One wheel of a pedestrian tug is driven by this shaft, which carries up to 267 N·m and a wheel load of 2,000 N acting 207 mm from its inner end; 120 are needed a year. From that inner end it meets a side gear with a 23-tooth, module 1 spline over 23 mm, a plain 25 mm bore from 24 to 66 mm, a 32 mm lip seal from 147 to 154 mm, a 6205 bearing (25 × 15 mm) from 156 to 171 mm that needs a shoulder on its inner side, and a wheel hub with a 25 mm bore from 171 to 237 mm, driven by an 8 × 7 × 50 key and held by an M10 end screw and washer. The housing round it has a 36 mm bore inboard of the seal, and the outer end sees rain and road dirt.

Spline, bore, bearing and hub all hold the shaft to about 25 mm, so strength must come from the steel. I choose 42CrMo4, bought quenched and tempered, then turned, hobbed, keyed and ground at the bearing and seal. Bare, it would rust in the rain, so it is blackened and oiled, and the hub seat is greased before the hub goes on.

The hob needs a run-out behind the spline. That groove is 20 mm across and is the weakest section: 16 × 267,000 / (π × 20³) = 170 MPa. Its corners have a 2.5 mm radius to keep the stress from peaking there.

The wheel load acts 43 mm outboard of the bearing's middle. It bends the 25 mm seat with about 87 N·m, or 57 MPa.

Between the bore and the seal the body is 33 mm, 1.5 mm clear of the housing all round. It steps to a 32 mm land for the seal. The land's end, 30.8 mm across after its chamfer, is the bearing's shoulder. The corner between this shoulder and the 25 mm seat lies close to where the shaft bends most. Left sharp, it would make the stress peak there, and a grinding wheel couldn't follow it. So it has a 0.6 mm radius, which the bearing ring's own 1 mm corner clears.

At 236 mm the shaft stops 1 mm short of the hub's face, so the end washer clamps the hub and not the shaft.

The model, in CadQuery:

```python
"""Near half shaft."""

import math
import cadquery as cq

BEARING = {6005: (25, 47, 12), 6007: (35, 62, 14), 6201: (12, 32, 10), 6202: (15, 35, 11), 6204: (20, 47, 14), 6205: (25, 52, 15)}
SEAT = 0.01  # a bearing's shaft seat, k6
BOX_HALF = 220
JOINT_Y = -160
BACKLASH = 0.1
AXLE_SEAL = (32, 45, 7)
DIFF_Z = 61
SIDE_BOSS = 9
SPLINE_M, SPLINE_TEETH, SPLINE_L, SHAFT_D, SHAFT_BAR = 1, 23, 23, 25, 33
WHEEL_BEARING_Z = 44
HUB_Y = BOX_HALF + WHEEL_BEARING_Z + BEARING[6205][2]
HUB_L = 66
HUB_KEY = (8, 7, 50)
SHAFT_END = HUB_Y + HUB_L - 1
NEAR_SHAFT_L = SHAFT_END + JOINT_Y + DIFF_Z - SIDE_BOSS


def polar(r, angle):
    return r * math.cos(math.radians(angle)), r * math.sin(math.radians(angle))


def turned(points):
    """A solid turned about Z from the corners (diameter, z) of its half section."""
    return cq.Workplane("XZ").polyline([(d / 2, z) for d, z in points]).close().revolve(360, (0, 0), (0, 1))


def blind_hole(d, full, core, deep, top):
    """A hole down from z = top: d wide to the depth full, then the drill's core to its point."""
    return turned([(0, top), (d, top), (d, top - full), (core, top - full), (core, top - deep), (0, top - deep - 0.3 * core)])


def tip_d(module, teeth):
    return module * (teeth + 2)


def flank(module, teeth, backlash, low, high, pressure=20):
    """Radius and half a tooth's angle along an involute flank, from the radius low to high."""
    alpha, pitch = math.radians(pressure), module * teeth / 2
    base = pitch * math.cos(alpha)
    half = (module * math.pi / 2 - backlash) / (2 * pitch) + math.tan(alpha) - alpha
    rolls = [math.sqrt(max(r / base, 1) ** 2 - 1) for r in (low, high)]
    rolls = [rolls[0], (rolls[0] + rolls[1]) / 2, rolls[1]]
    return [(base * math.hypot(1, u), math.degrees(half - u + math.atan(u))) for u in rolls]


def toothed(module, teeth, backlash=BACKLASH):
    """A spur gear's outline, a tooth on +x."""
    root, tip, step = module * (teeth / 2 - 1.25), tip_d(module, teeth) / 2, 360 / teeth
    (r0, a0), (r1, a1), (r2, a2) = flank(module, teeth, backlash, root, tip)
    outline = cq.Workplane("XY").moveTo(*polar(root, -a0))
    for k in range(teeth):
        mid = k * step
        outline = (
            outline.lineTo(*polar(r0, mid - a0))
            .threePointArc(polar(r1, mid - a1), polar(r2, mid - a2))
            .threePointArc(polar(tip, mid), polar(r2, mid + a2))
            .threePointArc(polar(r1, mid + a1), polar(r0, mid + a0))
            .lineTo(*polar(root, mid + a0))
            .threePointArc(polar(root, mid + step / 2), polar(root, mid + step - a0))
        )
    return outline.close()


def cut_teeth(module, teeth, height):
    """The gaps between a spur gear's teeth."""
    blank = cq.Workplane("XY").circle((tip_d(module, teeth) + 1) / 2).extrude(height)
    return blank.cut(toothed(module, teeth).extrude(height))


def key_seat(key, shaft, z):
    """A keyway on the +x side of a shaft, up from its floor (DIN 6885)."""
    floor = shaft / 2 - {5: 3, 8: 4}[key[0]]
    return cq.Workplane("YZ", origin=(floor, 0, z)).slot2D(key[2], key[0], 90).extrude(key[1])


JOURNAL_D, JOURNAL_END, NECK_D, NECK_END = SHAFT_D - 0.07, 72, 20, SPLINE_L + 12
NECK_R, SPLINE_OUT = 2.5, SPLINE_L + 1.5  # the hob relief's round corners, and where the spline's gaps have run out in one
END_CHAMFER, LAND_CHAMFER = 1, 0.6
SHOULDER_R = 0.6  # the corner between the 6205's shoulder and its seat; the ring's own corner is 1 mm
KEY_FROM_END, END_THREAD = 30, 22
length = NEAR_SHAFT_L
shoulder, hub = length - (SHAFT_END - BOX_HALF - WHEEL_BEARING_Z), length - (SHAFT_END - HUB_Y)

# From the splined end: spline, journal in the plain bore, body, seal land, bearing seat, hub seat.
# The land's end, 30.8 across, is the 6205's shoulder.
shaft = turned([
    (0, 0), (JOURNAL_D, 0), (JOURNAL_D, JOURNAL_END), (SHAFT_BAR, JOURNAL_END + 4),
    (SHAFT_BAR, shoulder - 16), (AXLE_SEAL[0], shoulder - 14),
    (AXLE_SEAL[0], shoulder - LAND_CHAMFER), (AXLE_SEAL[0] - 2 * LAND_CHAMFER, shoulder),
    (SHAFT_D + SEAT, shoulder), (SHAFT_D + SEAT, hub - 1),
    (SHAFT_D - 0.03, hub), (SHAFT_D - 0.03, length), (0, length),
])
shaft = shaft.faces("<Z or >Z").edges().chamfer(END_CHAMFER)
shaft = (
    shaft.edges("%CIRCLE")
    .filter(lambda e: abs(e.Center().z - shoulder) < 0.01 and e.radius() < SHAFT_D / 2 + 0.1)
    .fillet(SHOULDER_R)
)

# hob relief
relief = (
    cq.Sketch()
    .push([((NECK_D + SHAFT_BAR) / 4, (SPLINE_L + NECK_END) / 2)])
    .rect((SHAFT_BAR - NECK_D) / 2, NECK_END - SPLINE_L)
    .reset()
    .vertices()
    .fillet(NECK_R)
)
shaft = shaft.cut(cq.Workplane("XZ").placeSketch(relief).revolve(360, (0, 0), (0, 1)))

shaft = shaft.cut(cut_teeth(SPLINE_M, SPLINE_TEETH, SPLINE_OUT))
shaft = shaft.cut(key_seat(HUB_KEY, SHAFT_D, length - KEY_FROM_END))
shaft = shaft.cut(blind_hole(10, END_THREAD, 8.5, END_THREAD + 5, length))

result = shaft
```
